- Carries the outer bearing of a robot's drive wheel, and must come away quickly so that the wheel can be changed on site.
- Side-view datum: axis of a fixed-on pivot tube, 36 mm outside before it is painted, which stands 7 mm proud of the steel arm behind this part. A retaining collar and bush flange sit on the tube's end.
- Two M10 bolts join it to the arm: 30 ahead and 85 above; 6 ahead and 52 above.
- Bearing: a self-aligning flange unit on the inner face, centred 235 behind and 55 above, with two M12 bolts 65 above and below its centre. An M8 set screw locks its inner ring to the axle.
- Load: 1.1 kN upward at the bearing, in knocks.
- Road spray and salt.
- Make 40 a year.

To free the wheel, this part should slide off, bearing and all, after the collar and two bolts are gone and the bearing's set screw is loose. So it is a flat plate with a 36.3 mm hole that hangs on the pivot tube. The tube stands out 7 mm; a plate of 6 mm leaves 1 mm, so the collar runs on the bush flange and never rubs on the plate.

It is laser cut from S355. A window about 150 x 120 mm saves some 0.8 kg and leaves an upper and a lower rail, each about 28 mm deep. Each rail takes half the 1.1 kN in bending over half the window: 550 N x 75 mm / 784 mm³ = 53 MPa, plus about 5 MPa of direct stress.

The M12 holes are 14 mm, so the bearing can settle where the axle wants it before it is tightened. The M10 holes are 11 mm. Powder coating covers the plate, which isn't welded to anything. Only the 36.3 mm hole must be masked, and greased against salt: 0.08 mm of coating on both hole and tube would take 0.32 mm from a play of 0.3 mm, and the plate would jam. With the hole bare, 0.14 mm is left.

CAD program (CadQuery, mm):

```python
"""Hub strap. The rear of the outer arm, on the end of the pivot tube. With collar and two bolts off and the bearing's set screw loose, it slides away and frees the wheel."""

import cadquery as cq

STRAP_T = 6
CLEAR = {3: 3.4, 4: 4.5, 5: 5.5, 6: 6.6, 8: 9, 10: 11, 12: 12.5}
SIDES = (-1, 1)
WHEEL_R = 215
PIVOT_X = -235
PIVOT_Z = 160
PIVOT_TUBE_D = 36
FLANGE_PITCH = 130
ARM_AXLE = (-PIVOT_X, WHEEL_R - PIVOT_Z)
STRAP_BOLTS = [(-30, 85), (-6, 52)]
FLANGE_BOLTS = [(ARM_AXLE[0], ARM_AXLE[1] + s * FLANGE_PITCH / 2) for s in SIDES]


def plate(corners, thickness):
    """A plate with its corners at (u, v, corner radius)."""
    body = cq.Workplane("XY").polyline([c[:2] for c in corners]).close().extrude(thickness)
    for u, v, r in corners:
        body = body.edges(cq.selectors.NearestToPointSelector((u, v, thickness / 2))).fillet(r)
    return body


strap = plate([(-30, -28, 22), (28, -60, 30), (285, -35, 40), (285, 146, 40), (-52, 104, 18)], STRAP_T)
window = plate([(40, -30, 18), (190, -16, 18), (190, 106, 18), (40, 88, 18)], STRAP_T)

result = (
    strap.cut(window)
    .copyWorkplane(cq.Workplane("XY", origin=(0, 0, STRAP_T)))
    .pushPoints([(0, 0)])
    .hole(PIVOT_TUBE_D + 0.3)
    .pushPoints(STRAP_BOLTS)
    .hole(CLEAR[10])
    .pushPoints(FLANGE_BOLTS)
    .hole(14)
)
```
